Inside the fourth joint of a robot this part stands still and leads two 11 mm cables through a greased gear room, while a lip seal in the turning forearm runs on its front end at up to 170°/s. Forward from its seat in the elbow casting, the seal, for a 55 mm shaft, rubs from 168 to 176 mm, and on the way a hollow shaft of 62 mm bore spins round it at up to 1,560 rpm. The seat is a 93 mm recess 12 mm deep with four M5 threads on a 78 mm circle; behind it a 55 mm bore runs back 18 mm, and at that end a 20 mm long rubber insert for a 45 mm bore must seal the cables; 300 a year.

The seal's lip sets the outside at 55 mm and the cable insert sets the bore at 45, which leaves a 5 mm wall. That is stiff enough for a tube held at one end, and it stays 3.5 mm clear of the spinning shaft.

I turn it from hollow 6061-T6 bar. Bare aluminium would wear under the lip, so it is hard anodised. The seal's speed is only about 0.08 m/s.

The tube reaches 180 mm forward, 4 mm past the seal, with a 1.5 mm chamfer that leads the lip on. A 91 mm flange, 6 mm thick, sits in the recess; with M5 heads on top it makes 11 mm, so nothing stands out into the gear room. Behind the flange a 54.9 mm tail runs back 20 mm. It centres the sleeve in the casting and holds the whole length of the cable insert. It has 0.1 mm of play in its bore, so flange sealant between flange and seat keeps the grease in.

The part in FreeCAD (millimetres):

```python
"""J4 sleeve. The back of its flange, which lies on the seat, is at z = 0; z runs backward, so the front end is at z = -180."""

import math
import FreeCAD as App
import Part
from FreeCAD import Vector

CLEAR = {3: 3.4, 4: 4.5, 5: 5.5, 6: 6.6, 8: 9, 10: 11, 12: 13.5, 16: 17.5, 20: 22}
J4_SLEEVE, J4_SLEEVE_BORE = 55, 45
SLEEVE_FLANGE, SLEEVE_RIM = 6, 36
J4_FLANGE_X = 451
BULKHEAD_X = 262
SLEEVE_SEAT_X = 280
ROOT_SPIGOT = (200, 5)
Z = Vector(0, 0, 1)


def polar(r, angle):
    return r * math.cos(math.radians(angle)), r * math.sin(math.radians(angle))


def spaced(count, start=0):
    return [start + k * 360 / count for k in range(count)]


def turn(outline):
    """Revolves a (diameter, z) outline about z."""
    points = [Vector(d / 2, 0, z) for d, z in outline]
    return Part.Face(Part.makePolygon(points + points[:1])).revolve(Vector(0, 0, 0), Z, 360)


J4_SLEEVE_Z = (SLEEVE_SEAT_X - J4_FLANGE_X - ROOT_SPIGOT[1] - 4, SLEEVE_SEAT_X - BULKHEAD_X + 2)

edge = 1.5
front, back = J4_SLEEVE_Z
rim = J4_SLEEVE + SLEEVE_RIM
spigot = J4_SLEEVE - 0.1

# The (diameter, z) outline; outer corners are chamfered.
outline = [
    (J4_SLEEVE - 2 * edge, front),
    (J4_SLEEVE, front + edge),
    (J4_SLEEVE, -SLEEVE_FLANGE),
    (rim - 2 * edge, -SLEEVE_FLANGE),
    (rim, -SLEEVE_FLANGE + edge),
    (rim, -edge),
    (rim - 2 * edge, 0),
    (spigot, 0),
    (spigot, back - edge),
    (spigot - 2 * edge, back),
    (J4_SLEEVE_BORE + 2 * edge, back),
    (J4_SLEEVE_BORE, back - edge),
    (J4_SLEEVE_BORE, front + edge),
    (J4_SLEEVE_BORE + 2 * edge, front),
]

sleeve_holes = []
for angle in spaced(4):
    x, y = polar((rim - 13) / 2, angle)
    sleeve_holes.append(Part.makeCylinder(CLEAR[5] / 2, SLEEVE_FLANGE + 2, Vector(x, y, -SLEEVE_FLANGE - 1), Z))

tube = turn(outline).cut(sleeve_holes)

result = tube
Part.show(result)
```
